A table leg is a steel pipe, 88.9 mm outside and 78.9 mm in its raw bore, and this piece is welded into both of its ends. At the top its outer face is pulled against a flat iron pad by an M24 stud, which sits 29 mm deep in it and pulls with up to 35 kN; the pad's threaded hole has a 26 mm mouth. At the bottom it takes an M24 x 3 levelling screw that pushes with up to 18 kN and needs at least 24 mm of thread, and a 36 mm lock nut jams against the same outer face. The finished leg is tightened from below to 200 N m, before the levelling screw goes in. Nothing may stand proud of the outer face or the pipe. 3,200 are needed a year.

One piece must seat on a pad, back up a lock nut and give a socket something to turn, all without standing proud. I sink the hexagon: a groove 70 across and 12 deep leaves a 41 hexagon in the middle, flush with the rim. The socket drops into the groove, and the nut later jams on the hexagon's face.

S235 welds readily to the pipe. The plug is turned from a sawn slug, with outer face and thread in one chucking so that they are square to each other; the hexagon is milled. An 88.9 flange, 6 thick, takes the pipe's sawn end. Behind it a 78 spigot enters the raw bore with 0.45 clearance all round.

The M24 thread runs through the full 30 length, enough for the stud's 29. The thinnest ring, between the groove and the outside of the spigot, is 4 thick: if it took the stud's whole pull, 35 kN over 930 mm² would be 38 N/mm².

CAD program (build123d, mm):

```python
"""Leg plug. Closes either end of a leg; its outer face is at z = 0."""

from build123d import *

LEG_D = 88.9
LEG_BREAK = 1
THREAD = 24
PLUG_D, PLUG_FLANGE, PLUG_LENGTH = 78, 6, 30  # enters the pipe's raw bore; the pipe butts on the flange
PLUG_HEX, SOCKET_D, SOCKET_DEPTH = 41, 70, 12  # a sunk hexagon: it seats the lock nut, and screws the leg on
ON_BASE = (Align.CENTER, Align.CENTER, Align.MIN)

with BuildPart() as plug:
    Cylinder(LEG_D / 2, PLUG_FLANGE, align=ON_BASE)
    Cylinder(PLUG_D / 2, PLUG_LENGTH, align=ON_BASE)
    rims = plug.edges().filter_by(GeomType.CIRCLE).group_by(Axis.Z)
    chamfer(rims[0] + rims[-1], LEG_BREAK)
    with BuildSketch():
        Circle(SOCKET_D / 2)
        RegularPolygon(PLUG_HEX / 2, 6, major_radius=False, mode=Mode.SUBTRACT)
    extrude(amount=SOCKET_DEPTH, mode=Mode.SUBTRACT)
    Hole(THREAD / 2)

result = plug.part
```
